Half of a clamp that rides on a robot's pan servo and carries the tilting camera. Datum: pan axis, deck at z = 0, x forward, y left.

The pan servo's case fills x −17 to 6, y ±6, z 10 to 31.5. Its ears reach x −21.6 and 10.6 at z 14 to 16.5. The opposite half meets yours at y = 0. It has 4.4 mm sockets, 1.8 deep, at x = 9.8 and −20.8, z = 21.5; 2.2 × 9.5 mm tapping screws come through them from y = −3.8.

The tilt axis is at x = −20.5, z = 44. The tilt servo's arm (7 mm hub, 14 long, 4.5 wide, 1.5 thick) has its outer face at y = 16.7, points 35° forward and down, and takes an M2 screw. Stall is 0.18 N m. The camera's carrier turns within y = 13.6; its front lower edge, 25 mm ahead of the axis and 4 below, must be stopped at 12° down. 500 a year.

Pockets, bosses and a stop in one light piece suit an ABS moulding, and everything opens along y, so the tool needs no slides.

A 2 mm plate stands at y = 15.8, outside the carrier. From it grows half a box that takes the servo's case and ears. The halves stay 0.3 mm apart, so their screws squeeze the servo and not each other. Two 4.2 mm spigots enter the sockets and line up the halves. The screws bite in 1.75 mm pilots, and wells from outside core the 7 mm bosses to walls of about 1.2 mm.

The arm sinks 0.9 mm into the plate with 0.1 mm of play a side. At stall, 180 N mm over about 12 mm is 15 N on the pocket's wall, so the M2 screw only keeps the arm in. A rib inside meets the carrier's edge at 12°. Two ribs outside, 1 mm high, stiffen the plate.

The part in FreeCAD (millimetres):

```python
"""Left cheek."""

import math

import FreeCAD as App
import Part
from FreeCAD import Vector

M2_CLEAR = 2.2
MICRO_W = 12
MICRO_NOSE = 6
MICRO_TAIL = 17
MICRO_H = 25.5
EAR_Z = -10.5
EAR_T = 2.5
EAR_L = 4.6
ARM_TOP, ARM_T, ARM_L, ARM_W, ARM_HUB = 4.5, 1.5, 14, 4.5, 7
DRAFT = 0.5
PLAY = 0.1
FOOT_T = 3
PAN_Z = FOOT_T - ARM_T + ARM_TOP
TILT_AT, TILT_ARM = (-20.5, 44), -35
YOKE_IN, YOKE_T, YOKE_EYE, ARM_SUNK = 15.8, 2, 6.5, 0.9
YOKE_OUTLINE = [(-20, 11), (9, 11), (14.5, 16), (14.5, 25.5), (-16.6, 49.2), (-26, 40.5), (-24.5, 30), (-24.5, 16)]
YOKE_RIBS, RIB_W, RIB_H = [((11.5, 25.3), (-13, 44)), ((8, 13), (-18, 13))], 1.4, 1  # outside, along the slanted and the lower edge
YOKE_SCREWS, YOKE_BOSS, YOKE_BOX, YOKE_SEATS = [(9.8, 21.5), (-20.8, 21.5)], 7, (12, 28), (3.8, 5)
YOKE_SLIT = 0.3  # stays open between the cheeks, so that their screws clamp the pan servo
SPIGOT_D, SPIGOT_L = 4.2, 1.8  # the left cheek's two screw bosses enter the right one's
TILT_STOP, STOP_W, STOP_Y = -12, 2.2, 7  # a rib on each cheek, on which the cradle's front wall lands
PILOT_22 = 1.75
CRADLE_FRONT = 25
CRADLE_CHIN = -4
Y_AXIS = Vector(0, 1, 0)


def narrowing(length, taper=DRAFT):
    return abs(length) * math.tan(math.radians(taper))


def polygon(points, y):
    """A closed wire through points (x, z) at the height y."""
    corners = [Vector(x, y, z) for x, z in points]
    return Part.makePolygon(corners + corners[:1])


def rounded(centres, radius, y):
    """A wire that runs at the radius around its corners' centres, which are given counterclockwise in (x, z)."""
    spots = [Vector(x, y, z) for x, z in centres]
    edges = []
    for i, spot in enumerate(spots):
        following = spots[(i + 1) % len(spots)]
        come = (spot - spots[i - 1]).normalize()
        go = (following - spot).normalize()
        start = spot + Vector(come.z, 0, -come.x) * radius
        middle = spot + (come - go).normalize() * radius
        side = Vector(go.z, 0, -go.x) * radius
        edges.append(Part.Arc(start, middle, spot + side).toShape())
        edges.append(Part.LineSegment(spot + side, following + side).toShape())
    return Part.Wire(edges)


def drafted_pin(spot, radius, start, end):
    """A round pin along y that narrows from start to end."""
    length = abs(end - start)
    direction = Y_AXIS if end > start else -Y_AXIS
    return Part.makeCone(radius, radius - narrowing(length), length, Vector(spot[0], start, spot[1]), direction)


def drafted_block(middle, width, height, depth):
    """A block from y = 0 that narrows toward its depth."""
    wires = []
    for y in (0, depth):
        w, h = width / 2 - narrowing(y), height / 2 - narrowing(y)
        wires.append(polygon([(middle[0] + i * w, middle[1] + j * h) for i, j in ((-1, -1), (1, -1), (1, 1), (-1, 1))], y))
    return Part.makeLoft(wires, True, True)


def arm_outline(play=0.0):
    hub, half = ARM_HUB / 2 + play, ARM_W / 2 + play
    neck, tip = math.sqrt(hub**2 - half**2), ARM_L - 2
    return Part.Face(Part.Wire([
        Part.Arc(Vector(neck, half, 0), Vector(-hub, 0, 0), Vector(neck, -half, 0)).toShape(),
        Part.LineSegment(Vector(neck, -half, 0), Vector(tip, -half, 0)).toShape(),
        Part.Arc(Vector(tip, -half, 0), Vector(tip + half, 0, 0), Vector(tip, half, 0)).toShape(),
        Part.LineSegment(Vector(tip, half, 0), Vector(neck, half, 0)).toShape(),
    ]))


def stop_outline(inset, y):
    turn = App.Rotation(Vector(0, -1, 0), TILT_STOP)
    right, left = [Vector(TILT_AT[0], 0, TILT_AT[1]) + turn.multVec(Vector(CRADLE_FRONT - x, 0, CRADLE_CHIN)) for x in (0, STOP_W)]
    slope = math.tan(math.radians(TILT_STOP))
    drop = inset / math.cos(math.radians(TILT_STOP))
    bottom = YOKE_BOX[1] - 1 + inset
    return polygon([
        (right.x - inset, right.z - inset * slope - drop),
        (left.x + inset, left.z + inset * slope - drop),
        (left.x + inset, bottom),
        (right.x - inset, bottom),
    ], y)


def yoke_half(screw_hole, seat):
    """A cheek with its half of the box that grips the pan servo. It is drawn as the left one, which stands toward +y."""
    ears = (PAN_Z - EAR_Z - EAR_T, PAN_Z - EAR_Z)
    outside, parting = YOKE_IN + YOKE_T, YOKE_SLIT / 2

    cheek = Part.Face(polygon(YOKE_OUTLINE, YOKE_IN)).extrude(Y_AXIS * YOKE_T)
    cheek = cheek.makeFillet(3, [e for e in cheek.Edges if e.BoundBox.YLength > YOKE_T / 2 and e.CenterOfMass.z < 35])
    part = cheek.fuse(Part.makeCylinder(YOKE_EYE, YOKE_T, Vector(TILT_AT[0], YOKE_IN, TILT_AT[1]), Y_AXIS)).removeSplitter()

    added = []
    for rib in YOKE_RIBS:
        added.append(Part.makeLoft([
            rounded(rib, RIB_W / 2, outside),
            rounded(rib, RIB_W / 2 - narrowing(RIB_H, 3), outside + RIB_H),
        ], True, True))

    middle, length = ((MICRO_NOSE - MICRO_TAIL) / 2, sum(YOKE_BOX) / 2), MICRO_NOSE + MICRO_TAIL
    corner = 1.5
    w, h = length / 2 + YOKE_T - corner, (YOKE_BOX[1] - YOKE_BOX[0]) / 2 - corner
    centres = [(middle[0] + i * w, middle[1] + j * h) for i, j in ((-1, -1), (1, -1), (1, 1), (-1, 1))]
    added.append(Part.makeLoft([
        rounded(centres, corner, YOKE_IN),
        rounded(centres, corner - narrowing(YOKE_IN - parting), parting),
    ], True, True))
    for screw in YOKE_SCREWS:
        added.append(drafted_pin(screw, YOKE_BOSS / 2, YOKE_IN, parting))
    added.append(Part.makeLoft([
        stop_outline(0, YOKE_IN),
        stop_outline(narrowing(YOKE_IN - STOP_Y), STOP_Y),
    ], True, True))
    part = part.multiFuse(added).removeSplitter()

    part = part.cut(drafted_block(middle, length + 4 * PLAY, YOKE_BOX[1] - YOKE_BOX[0] - 2 * YOKE_T + 0.1, YOKE_IN))
    part = part.cut(drafted_block(middle, length + 4 * PLAY, PAN_Z + MICRO_H, MICRO_W / 2))
    part = part.cut(drafted_block((middle[0], sum(ears) / 2), length + 2 * EAR_L + 2, EAR_T + 4 * PLAY, MICRO_W / 2))

    spigot_end = parting - SPIGOT_L
    part = part.multiFuse([drafted_pin(screw, SPIGOT_D / 2, parting, spigot_end) for screw in YOKE_SCREWS]).removeSplitter()
    part = part.makeChamfer(0.4, [e for e in part.Edges if e.BoundBox.YMax < spigot_end + 0.1])

    for screw in YOKE_SCREWS:
        part = part.cut(drafted_pin(screw, 2.35, outside, seat))
        part = part.cut(Part.makeCylinder(screw_hole / 2, 2 * seat, Vector(screw[0], -seat, screw[1]), Y_AXIS))
    return part.removeSplitter()


eye = App.Placement(
    Vector(TILT_AT[0], YOKE_IN, TILT_AT[1]),
    App.Rotation(Y_AXIS, -TILT_ARM) * App.Rotation(Vector(1, 0, 0), -90),
)
part = yoke_half(PILOT_22, YOKE_SEATS[1])
arm = arm_outline(PLAY)
arm.Placement = eye
part = part.cut(arm.extrude(Y_AXIS * ARM_SUNK))

inside = [f for f in part.Faces if f.BoundBox.YMin > YOKE_IN - PLAY and f.BoundBox.YMax < YOKE_IN + PLAY]
centre = Part.Vertex(eye.Base)
rim = min((w for f in inside for w in f.Wires), key=lambda w: w.distToShape(centre)[0])
part = part.makeChamfer(0.3, rim.Edges)  # leads the horn in

part = part.cut(Part.makeCylinder(M2_CLEAR / 2, 3 * YOKE_T, eye.Base - Y_AXIS * (1.5 * YOKE_T), Y_AXIS))

result = part
Part.show(result)
```
